- Closes the underside of a hollow cross-beam and carries the electrical boxes inside it.
- Datum: beam centre, x along, y across.
- Beam: 90 mm wide, 3 mm steel, 6 mm outside bend radius. Inturned lips from y = ±27 outward, ending at x = ±440; the open belly ends at x = ±493.
- Twist to resist: 150 N m in each half of the beam.
- Boxes, M4 from below, on y = 0: x = -370, -150, 5, 35, 195, 235. They pass between the lips.
- Snap-in cord bushes for a 12.7 mm hole with flats 11.4 mm apart: x = 325 and -50.
- Lead grommet for an 8 mm hole: (-26, 12).
- M4 earth point: x = 100.
- Hands reach under the edge. 150 a year.

An open channel twists easily. A plate fixed along both lips closes it into a box, so this cover is structure as well as a lid.

It is a flat DC01 sheet, 986 × 84 × 2 mm, laser-cut with all its openings but the earth stud's, which is drilled. The length covers the whole belly; the width keeps the edge 3 mm inside the beam's sides.

Sixteen M5 screws hold it, in two rows at y = ±34.5 and 120 mm apart, so the shear from the twist passes into both lips along their length. Their holes are 5.5 mm, the box holes 4.5 mm.

The bush holes keep their flats, which stop the cords turning. A 4 mm hole takes a pressed-in earth stud, and the coat is masked there. The program draws the outer edge square: it must be broken by 0.3 mm all round, on both faces, before coating, for the hands that meet it.

The part in FreeCAD (millimetres):

```python
"""Beam cover."""

import FreeCAD as App
import Part
from FreeCAD import Vector

SIDES = (-1, 1)
CLEAR = {3: 3.4, 4: 4.5, 5: 5.5, 6: 6.6, 8: 9}  # ISO 273 medium
STAND_W = 1270
BEAM_W = 90
BEAM_T = 3
BEAM_BELLY_X = 493
BEAM_L = STAND_W - 2 * BEAM_T
COVER_T = 2
COVER_SCREWS = [(x, s * 34.5) for x in range(-420, 421, 120) for s in SIDES]
CONTROL_X = -260
CONTROL_SCREWS = [(CONTROL_X + s * 110, 0) for s in SIDES]
SPLITTER_X = 215
SPLITTER_SCREWS = [(SPLITTER_X + s * 20, 0) for s in SIDES]
RELAY_X = 20
LINK_WAY = (-26, 12)
RELAY_SCREWS = [(RELAY_X + s * 15, 0) for s in SIDES]
BUSH_X = (325, -50)
BUSH_HOLE = 12.7
BUSH_FLATS = 11.4
EARTH_X = 100
GROMMET_HOLE = 8


def holes(d, places):
    """Plain holes right through the cover."""
    return [Part.makeCylinder(d / 2, COVER_T + 2, Vector(x, y, -COVER_T - 1)) for x, y in places]


width = BEAM_W - 2 * BEAM_T
cover = Part.makeBox(2 * BEAM_BELLY_X, width, COVER_T, Vector(-BEAM_BELLY_X, -width / 2, -COVER_T))
cover = cover.makeFillet(3, [e for e in cover.Edges if e.BoundBox.ZLength > COVER_T / 2])

flats = Part.makeBox(BEAM_L, BUSH_FLATS, COVER_T + 2, Vector(-BEAM_L / 2, -BUSH_FLATS / 2, -COVER_T - 1))
cuts = [bush.common(flats) for bush in holes(BUSH_HOLE, [(x, 0) for x in BUSH_X])]
cuts += holes(CLEAR[5], COVER_SCREWS)
cuts += holes(CLEAR[4], [*CONTROL_SCREWS, *SPLITTER_SCREWS, *RELAY_SCREWS])
cuts += holes(4, [(EARTH_X, 0)])
cuts += holes(GROMMET_HOLE, [LINK_WAY])

result = cover.cut(cuts)
Part.show(result)
```
